- Turns the input of a hollow waist reducer from a motor that stands beside it.
- Datum: the end face of the reducer's input flange, on the waist axis; heights count upward.
- Input flange: 150 mm across, six M8 threads on a 130 mm circle, 16 mm deep.
- Pinion: module 2.5, 26 teeth, 20° pressure angle, 160 mm from the axis, teeth from -2 to 26 mm.
- Above, a ball bearing 100 x 125 x 13 in the turret steadies the gear, from 32 to 45 mm. It may float endways.
- A fixed 80 mm tube passes through the middle.
- Torque up to 70 N m at the pinion; gear speed about 500 rpm, both ways, in grease.
- 200 a year.

The 160 mm centre distance and module fix the tooth count: 2 x 160 / 2.5 - 26 = 102. The pinion's 70 N m at 32.5 mm radius gives 2,150 N at the teeth. Over 27 mm of shared width that is about 70 MPa at the gear's tooth roots. Strength is easy; wear over years of reversing is the concern, so I use 16MnCr5, hobbed and case-hardened.

The gear and its bearing seat are one piece. A 3 mm recess, 150 across, centres it on the input flange, and six countersunk M8 screws hold it without heads standing up. Recess and bearing seat are ground after hardening, so the teeth run true to the reducer.

The hub steps to 107 mm as a shoulder for the bearing, then to 100.02 for its seat. It ends 1 mm short of the bearing's far face. The bore is 86 mm, which keeps 3 mm clear of the fixed tube. Each tooth is thinned by 0.12 mm for backlash.

CAD program (FreeCAD, mm):

```python
"""Centre gear. Z counts upward from its lower face, which lies 3 mm below the brief's datum: the input flange's end face is at Z = 3."""

import FreeCAD as App
import Part
from FreeCAD import Vector
from math import acos, cos, degrees, pi, radians, sin, tan


def polar(r, angle):
    return Vector(r * cos(radians(angle)), r * sin(radians(angle)), 0)


def ring(d, count):
    return [polar(d / 2, 360 * k / count) for k in range(count)]


CLEAR = {3: 3.4, 4: 4.5, 5: 5.5, 6: 6.6, 8: 9, 10: 11, 12: 13.5, 16: 17.5, 20: 22}
MODULE = 2.5
CENTRE_Z = 102
BACKLASH = 0.12
CEILING = 414
GEAR_FOOT = 379
GEAR_W = 28
SLEEVE_FLANGE = 150
GEAR_SCREWS = ring(130, 6)
HUB_BEARING = (100, 125, 13)
EDGE = 0.5


def turned():
    """The turned blank, with its proud corners chamfered."""
    tip = MODULE * (CENTRE_Z + 2) / 2
    collar, seat = 107 / 2, (HUB_BEARING[0] + 0.02) / 2
    recess, bore = SLEEVE_FLANGE / 2, 86 / 2
    shoulder = CEILING - GEAR_FOOT
    length = CEILING + HUB_BEARING[2] - 1 - GEAR_FOOT
    corners = [
        # the rim stands proud of the tooth tips, with its chamfers carried on outward
        (tip - EDGE, 0),
        (tip + EDGE, 2 * EDGE),
        (tip + EDGE, GEAR_W - 2 * EDGE),
        (tip - EDGE, GEAR_W),
        (collar, GEAR_W),
        (collar, shoulder - EDGE),
        (collar - EDGE, shoulder),
        (seat, shoulder),
        (seat, length - EDGE),
        (seat - EDGE, length),
        (bore + EDGE, length),
        (bore, length - EDGE),
        (bore, 3 + EDGE),
        (bore + EDGE, 3),
        (recess, 3),
        (recess, EDGE),
        (recess + EDGE, 0),
    ]
    points = [Vector(r, 0, z) for r, z in corners]
    section = Part.Face(Part.makePolygon(points + points[:1]))
    return section.revolve(Vector(0, 0, 0), Vector(0, 0, 1), 360)


def teeth(count):
    """An involute spur gear of 20 degrees, with a tooth on +X."""
    pitch = MODULE * count / 2
    base, tip, root = pitch * cos(radians(20)), pitch + MODULE, pitch - 1.25 * MODULE
    involute = lambda r: tan(acos(base / r)) - acos(base / r)
    half = lambda r: degrees(pi / (2 * count) - BACKLASH / (2 * pitch) + involute(pitch) - involute(max(r, base)))
    radii = (root, pitch - 0.2 * MODULE, tip)
    edges = []
    for k in range(count):
        middle = 360 * k / count
        rise = [polar(r, middle - half(r)) for r in radii]
        fall = [polar(r, middle + half(r)) for r in reversed(radii)]
        following = polar(root, 360 * ((k + 1) % count) / count - half(root))
        edges += [
            Part.Arc(*rise).toShape(),
            Part.LineSegment(rise[-1], fall[0]).toShape(),
            Part.Arc(*fall).toShape(),
            Part.LineSegment(fall[-1], following).toShape(),
        ]
    return Part.Face(Part.Wire(edges))


part = turned()

# countersunk screw holes
for at in GEAR_SCREWS:
    part = part.cut(Part.makeCylinder(CLEAR[8] / 2, GEAR_W, at))
    part = part.cut(Part.makeCone(0, 8.96, 8.96, at + Vector(0, 0, GEAR_W - 8.96)))

# the hub lies inside the root circle, so the toothed prism can run past both ends
gear = teeth(CENTRE_Z)
gear.translate(Vector(0, 0, -1))
part = part.common(gear.extrude(Vector(0, 0, part.BoundBox.ZMax + 2)))

result = part
Part.show(result)
```
